Fast compound gear between a servo's motor and its slower gears. Heights are from the deck below it.

- Turns on a fixed 1.5 mm steel pin; a 3.6 mm boss round the pin ends at 0.45 mm.
- Driven by a brass pinion: 9 teeth, module 0.3, 20 degrees, shift +0.4, axis 9.3 mm away, teeth up to 2.0 mm. Ratio 53:9.
- Drives a glass-filled nylon wheel: 49 teeth, same module and angle, shift −0.4, axis 9.0 mm away, at 2.0 to 3.8 mm. Ratio 49:11.
- Another gear on the same pin starts at 4.25 mm and rests on this one.
- A post of 2.65 mm radius stands 11 mm from the pin.
- It is slid in sideways under a roof at 2.3 mm, before the pin is pushed in from above.
- 19 mN m at stall on 6 V; 3,250 rpm free. Greased.
- Yearly need: 100,000.

Of the moulded gears, this one turns fastest and carries least, which points to acetal: it slides well on steel, here at π × 1.5 mm × 3,250 / 60 = 0.26 m/s. It is injection moulded with both rows of teeth in one mould half, so that they stay concentric.

The wheel is 1.2 mm thick, to pass under the roof and the next wheel. Its 8.13 mm tip radius leaves about 0.2 mm to the post.

Because the pin comes later, a recess 0.2 mm deep in the underside drops over the boss and centres the gear until then. The bore is 1.55 mm, freer than slow gears need.

Three gates in sunk dimples fill the wheel evenly. The pinion's roots see about 56 MPa at a 6 V stall, by an estimate still to be tested, against some 65 MPa for acetal. Centres at the loose end of their tolerance would use that up.

The part in FreeCAD (millimetres):

```python
"""First gear. A thin wheel under its pinion; a recess centres it on the deck's boss, and its pin enters from above.

z = 0 is the wheel's underside, 0.3 mm above the deck. The _Z constants count from the servo's base, 22.9 mm below the deck.
"""

import math
import FreeCAD as App
import Part
from FreeCAD import Vector

LEAD_IN = 0.3
STAGES = [(0.3, 9, 53, 20, 0.4, 0.07),
          (0.3, 11, 49, 20, 0.4, 0.07), (0.4, 10, 35, 25, 0.2, 0.055), (0.55, 10, 30, 25, 0.15, 0.05)]
TIP_ROOM = 0.09  # between a tip and the round root that it passes
PIN_BOSS_R = 1.8
PIN_LEAD_IN = 0.15
FIRST_BORE = 1.55
FILM = 0.05
PASSING = 0.45  # between gears that pass over each other; 0.15 is left when all end play is taken up
FIRST_Z, FIRST_FACE, PILOT_H = 23.2, 1.2, 0.2
SECOND_Z, SECOND_FACE = FIRST_Z + FIRST_FACE + FILM + PASSING, 1.8
THIRD_Z = SECOND_Z + SECOND_FACE + PASSING
FIRST_H = THIRD_Z - FILM - FIRST_Z
GATES, GATE_RADII, GATE_SEAT, GATE_SINK = 3, (3.2, 5.3, 3.3), 1.3, 0.3  # a ring of sunk gates keeps each wheel round


def polar(radius, degrees):
    return Vector(radius * math.cos(math.radians(degrees)), radius * math.sin(math.radians(degrees)), 0)


def tip_radius(module, teeth, shift):
    return module * (teeth / 2 + 1 + shift)


def gear_outline(z, module, teeth, pressure_angle, shift, thinning, phase):
    """Involute teeth with fully round roots, at a height; one of them points along phase."""
    pressure, pitch = math.radians(pressure_angle), 360 / teeth
    base, tip = module * teeth / 2 * math.cos(pressure), tip_radius(module, teeth, shift)
    root = tip - 2 * module - TIP_ROOM
    thickness = math.pi / 2 + 2 * shift * math.tan(pressure) - thinning / module

    def half_angle(radius):
        roll = math.acos(base / radius)
        return math.degrees(thickness / teeth + math.tan(pressure) - pressure - math.tan(roll) + roll)

    def round_bottom(radius):
        """How deep the round reaches that touches both flanks of a gap at this radius."""
        gap = math.radians(pitch / 2 - half_angle(radius))
        slope = math.acos(base / radius) + gap
        return radius * (math.cos(gap) - math.sin(gap) * (1 - math.sin(slope)) / math.cos(slope))

    start = max(root, base)
    for _ in range(10):
        start = max(start + root - round_bottom(start), base)

    flank, foot = [start + part * (tip - start) for part in (0, 0.1, 0.3, 0.6, 1)], half_angle(start)
    edges = []
    for k in range(teeth):
        mid = phase + k * pitch
        rising, falling = ([polar(r, mid + side * half_angle(r)) for r in flank[::-side]] for side in (-1, 1))
        arcs = [Part.Arc(*rising[:3]), Part.Arc(*rising[2:]),
                Part.Arc(rising[-1], polar(tip, mid), falling[0]),
                Part.Arc(*falling[:3]), Part.Arc(*falling[2:]),
                Part.Arc(falling[-1], polar(root, mid + pitch / 2), polar(start, mid + pitch - foot))]
        edges += [arc.toShape() for arc in arcs]
    return Part.Face(Part.Wire(edges)).translated(Vector(0, 0, z))


def pinion_outline(z, stage, toward):
    """A stage's pinion, shifted out, with a gap toward its wheel."""
    module, teeth, _, pressure_angle, shift, _ = STAGES[stage]
    return gear_outline(z, module, teeth, pressure_angle, shift, 0, toward + 180 / teeth)


def wheel_outline(z, stage, toward):
    """A stage's wheel, shifted in and thinned by the backlash, with a tooth toward its pinion."""
    module, _, teeth, pressure_angle, shift, backlash = STAGES[stage]
    return gear_outline(z, module, teeth, pressure_angle, -shift, backlash, toward)


def gate_dimples(radius):
    """Pockets in a wheel's underside, in which the gates break off."""
    return [Part.makeCone(GATE_SEAT / 2 + GATE_SINK / 2, GATE_SEAT / 2, GATE_SINK, polar(radius, k * 360 / GATES))
            for k in range(GATES)]


bore, pilot = FIRST_BORE / 2, PIN_BOSS_R + 0.1
wheel = wheel_outline(0, 0, 270).extrude(Vector(0, 0, FIRST_FACE))
pinion = pinion_outline(FIRST_FACE, 1, 270).extrude(Vector(0, 0, FIRST_H - FIRST_FACE))
gear = wheel.fuse(pinion).removeSplitter()
for dimple in gate_dimples(GATE_RADII[0]):
    gear = gear.cut(dimple)
gear = gear.cut(Part.makeCylinder(bore, FIRST_H))
gear = gear.cut(Part.makeCone(pilot + PILOT_H, pilot, PILOT_H))
gear = gear.cut(Part.makeCone(bore, bore + PIN_LEAD_IN, LEAD_IN, Vector(0, 0, FIRST_H - LEAD_IN)))

result = gear
Part.show(result)
```
